Quantity: 30,000 a year. The part is the loop that holds down the free tail of a robot's decorative belt.

- Datum: the vest's surface under the belt, and the middle of the buckle.
- Belt: 6 mm wide, lying on the vest, 1 mm thick.
- Tail: 6 mm wide, from 2.0 to 3.0 mm above the vest. It ends 14.5 mm from the buckle's middle, and its tip should show beyond the loop.
- Buckle: its edge is 5.5 mm from the middle.
- The loop is sewn to the vest on both sides of the belt, and the tail is sewn to the loop.
- It should match the belt, which is dark imitation leather.
- Only light tugs from fingers.

To match the belt it is a strip of the same 1 mm imitation leather, cut with a knife and folded into a bridge. It is not laser-cut, because much imitation leather is PVC, which gives off toxic hydrogen chloride under a laser. A moulded loop would need its own tool and would not look sewn.

Inside, the bridge is 8 mm wide, which leaves 1 mm beside the belt on each side for the folds. It is 3.0 mm high, so its top lies on the tail and its two legs end on the vest. The folds have an inner radius of 1 mm, equal to the thickness, so the surface does not crack.

Straight legs would stand on the vest on their 1 mm cut edges, with nothing flat to stitch through. So each leg turns outward at its end, again with an inner radius of 1 mm, into a foot that lies flat on the vest for 3 mm and takes the stitches. The loop measures 18 mm across the belt, feet included.

The strip is 5 mm wide. Set with its middle 9.7 mm from the buckle's middle, it leaves 1.7 mm to the buckle along the tail and lets 2.3 mm of the tail's tip show.

The part in CadQuery (millimetres):

```python
"""Belt keeper. x runs along the belt from the strip's middle, 9.7 from the buckle's middle; y runs across the belt; z = 0 is the inner face of the bridge's top, 3 above the vest."""

import cadquery as cq

leather_t = 1.0
belt_w = 6
belt_r = 53.4
tail_r = 55.4
keeper_w = 5
keeper_inside, keeper_high = belt_w + 2, tail_r + leather_t - belt_r
foot_l = 3  # flat on the vest, for the stitches
fold_r = (keeper_high - leather_t) / 2  # inner radius; the two folds of a leg take up its whole height
top_y, foot_y = keeper_inside / 2 - fold_r, keeper_inside / 2 + leather_t + fold_r  # centres of the upper and lower folds
toe = foot_y + foot_l

result = (
    cq.Workplane("YZ", origin=(-keeper_w / 2, 0, 0))
    .moveTo(0, leather_t)
    .lineTo(top_y, leather_t)  # the bridge's top
    # down from the top, then outward into the foot
    .tangentArcPoint((keeper_inside / 2 + leather_t, -fold_r), relative=False)
    .tangentArcPoint((foot_y, leather_t - keeper_high), relative=False)
    .lineTo(toe, leather_t - keeper_high)
    .lineTo(toe, -keeper_high)
    .lineTo(foot_y, -keeper_high)
    .tangentArcPoint((keeper_inside / 2, -fold_r), relative=False)
    .tangentArcPoint((top_y, 0), relative=False)
    .lineTo(0, 0)
    .mirrorY()
    .extrude(keeper_w)
)
```
